Could you do the pin that carries a small cam roller in a pool cleaner's steering? Count from the roller's inner face.

The roller is acetal, 6 mm wide, with a 3.2 mm bore, and turns on the pin. Behind it, from 6.2 to 17, is an acetal boss with a 2.94 mm hole that has to hold the pin by grip alone. The pin goes in from the roller's side and must keep the roller on.

A fixed wall stands 1.6 mm in front of the roller's inner face. In one end position the pin lines up exactly with a 5.1 mm bore in that wall, and must not creep into it. The cam presses on the middle of the roller with up to 53 N. Chlorinated water, no grease, 30,000 a year.

The roller hangs 3.2 mm out from the boss, so 53 N bends the 3 mm pin with 170 N mm, or 64 MPa. Stainless 316 takes that and stands the chlorine.

The shank reaches to 16 mm, which gives 9.4 mm of grip and ends 1 mm inside the boss. Its end is bevelled so that it starts easily.

A head 1 mm thick keeps the roller on with 0.3 mm of end play. It leaves 0.5 mm to the wall. At 6 mm it is wider than the 5.1 mm bore, so if the pin works loose the wall stops it. A 0.5 mm bevel on the head's edge lets it slide across the bore's mouth without catching.

Heading the pin from wire in one blow wastes no bar, where turning would cut half the diameter away.

CAD program (FreeCAD, mm):

```python
"""Roller pin."""

import FreeCAD as App
import Part
from FreeCAD import Vector

LEAD_IN = 0.5
FOLLOWER_PIN_D = 3
FOLLOWER_PIN_HEAD = 6
FOLLOWER_PIN_LONG = 16


def turned(*points):
    """An outline in r, z, turned about z."""
    corners = [Vector(r, 0, z) for r, z in points]
    face = Part.Face(Part.makePolygon(corners + corners[:1]))
    return face.revolve(Vector(0, 0, 0), Vector(0, 0, 1), 360)


def roller_pin_profile():
    r, head_r, under, top = FOLLOWER_PIN_D / 2, FOLLOWER_PIN_HEAD / 2, -0.1, -1.1
    return [
        (0, top),
        (head_r - LEAD_IN, top),
        (head_r, top + LEAD_IN),
        (head_r, under),
        (r, under),
        (r, FOLLOWER_PIN_LONG - 0.4),
        (r - 0.3, FOLLOWER_PIN_LONG),
        (0, FOLLOWER_PIN_LONG),
    ]


def make_roller_pin():
    return turned(*roller_pin_profile())


result = make_roller_pin()
Part.show(result)
```
